This member closes the left or right side of a crawler's rectangular deck frame, 1,090 mm wide and 910 long over its outer faces. From the frame's front outer corner, it meets the front and rear members at 0 and 910 mm, and two cross members butt against its inner face at 315 and 640. All are 41.3 mm square. The rubber track runs below, its lugs passing 30 mm under the frame. On one side the member also helps to carry a full oil tank of about 1.2 kN. The frame is wetted by silty water and is welded throughout. We build 50 machines a year, with two of these in each.

Matching the neighbours' 41.3 mm square section keeps the top level for the deck plate and the underside clear of the belt. I use 304 tube with a 3 mm wall, sawn to length. A folded channel would twist more easily.

Both ends are mitred at 45 degrees, so the corners close without caps and no open tube end collects silt. The centreline length is 868.7 mm, which gives 910 over the outer face.

For strength I put the whole tank on the longest bay between cross members, 325 mm: 1,200 x 325 / 4 = 97,500 N mm. The section modulus is 5,170 mm3, so the stress is 19 MPa. The tube has no holes, and the same piece serves both sides when turned round.

The part in FreeCAD (millimetres):

```python
"""Deck side. As the left member, x runs rearward along the tube's centreline from 20.6 behind the frame's front outer corner, and the outer face lies at y = -20.6."""

import FreeCAD as App
import Part
from FreeCAD import Vector
from math import radians, tan

TUBE, TUBE_WALL = 41.275, 3
DECK_FRONT = -530
DECK_REAR = 380
DECK_SIDE = (DECK_REAR - DECK_FRONT - TUBE, 45, -45)


def rounded_bar(length, size, radius, x):
    """Square bar along x from the given x, with its long edges rounded."""
    bar = Part.makeBox(length, size, size, Vector(x, -size / 2, -size / 2))
    long_edges = [e for e in bar.Edges if e.BoundBox.XLength > length / 2]
    return bar.makeFillet(radius, long_edges)


def tube(length, start=0, end=0, size=TUBE, wall=TUBE_WALL):
    """Square tube along x with mitred ends."""
    outer = rounded_bar(length + 2 * size, size, 1.5 * wall, -size)
    inner = rounded_bar(length + 2 * size, size - 2 * wall, 0.5 * wall, -size)

    # Plan view of the mitres, wider than the tube
    a = size * tan(radians(start))
    b = size * tan(radians(end))
    outline = Part.makePolygon([
        Vector(-a, -size, -size),
        Vector(length - b, -size, -size),
        Vector(length + b, size, -size),
        Vector(a, size, -size),
        Vector(-a, -size, -size),
    ])
    mitred = Part.Face(outline).extrude(Vector(0, 0, 2 * size))
    return outer.cut(inner).common(mitred)


def make_deck_side():
    return tube(*DECK_SIDE)


result = make_deck_side()
Part.show(result)
```
